We need a cross tie for a pair of scissor arms in a mobile lift table, to keep their upper ends parallel.

- The arms are steel plates 30 thick and 70 wide, with flat inner faces 286 apart.
- The tie sits on the arms' centre line, 310 above their middle pivot. The upper pivot, which carries the table's top, is 115 further on.
- The next cross member is at the middle pivot.
- The lifting load runs along the arms and does not pass through the tie. It feels mainly sideways pushes on the top, up to 150 N, shared by both arms.
- It must stay within the arms' 70 width, as other arms fold past them.
- Workshop air with oil, coolant and road salt; 25,000 lifts.
- Yearly need: 500.

A round tube, sawn square, is the simplest piece that resists the arms' leaning in any direction. I take 27 x 4 in S355, 286 long, so that its ends butt on the arms' flat faces and are welded all round. The arms need no holes for it.

The load is small. Even with the whole lever of 425 to the next cross member, 75 N on an arm gives 32 Nm. The tube's section modulus is 1460 mm3, so that is 22 N/mm2. At 27 it also stays 21.5 inside each edge of the arms.

Welding closes both ends. A 3 mm hole in the middle of the length lets the heated air out, which would otherwise blow through the last of the weld. The tube is powder coated together with the arms.

CAD program (build123d, mm):

```python
"""Upper tie tube."""

from build123d import *

FAR = (0, 1, 0)
WELD_VENT = 3  # in a tube that is welded shut
RAM_ARM_T = 30
INNER_OUT = 173
HIGH_IN = INNER_OUT - RAM_ARM_T
TIE_D = 27
TIE_WALL = 4


def stepped(start, *steps, bore=0):
    """The half section of a turned piece, from z = start through steps (diameter, up to z) and cones (diameter, diameter, up to z)."""
    points, z = [(bore / 2, 0, start)], start
    for *diameters, to in steps:
        points += [(diameters[0] / 2, 0, z), (diameters[-1] / 2, 0, to)]
        z = to
    return Face(Wire.make_polygon(list(dict.fromkeys([*points, (bore / 2, 0, z)]))))


def drilling(at, way, *steps):
    """The room of a stepped hole that enters at a point: steps (diameter, depth), each with how it is cut if not by a twist drill."""
    first, *rest = [Solid.make_cylinder(d / 2, depth, Plane(at, z_dir=way)) for d, depth, *_ in steps]
    return first.fuse(*rest) if rest else first


def make_ring(bore, outside, length):
    """A washer, shim, bush, bearing ring, round tube or coil spring."""
    with BuildPart() as part:
        revolve(stepped(0, (outside, length), bore=bore), Axis.Z)
    return part.part


def vented(tube):
    """A tube along z, with a hole in the middle of its wall at +y for the air that welding heats."""
    with BuildPart() as part:
        add(tube)
        add(drilling(tube.bounding_box().center(), FAR, (WELD_VENT, tube.bounding_box().size.Y)), mode=Mode.SUBTRACT)
    return part.part


face = HIGH_IN

result = vented(make_ring(TIE_D - 2 * TIE_WALL, TIE_D, 2 * face))
```
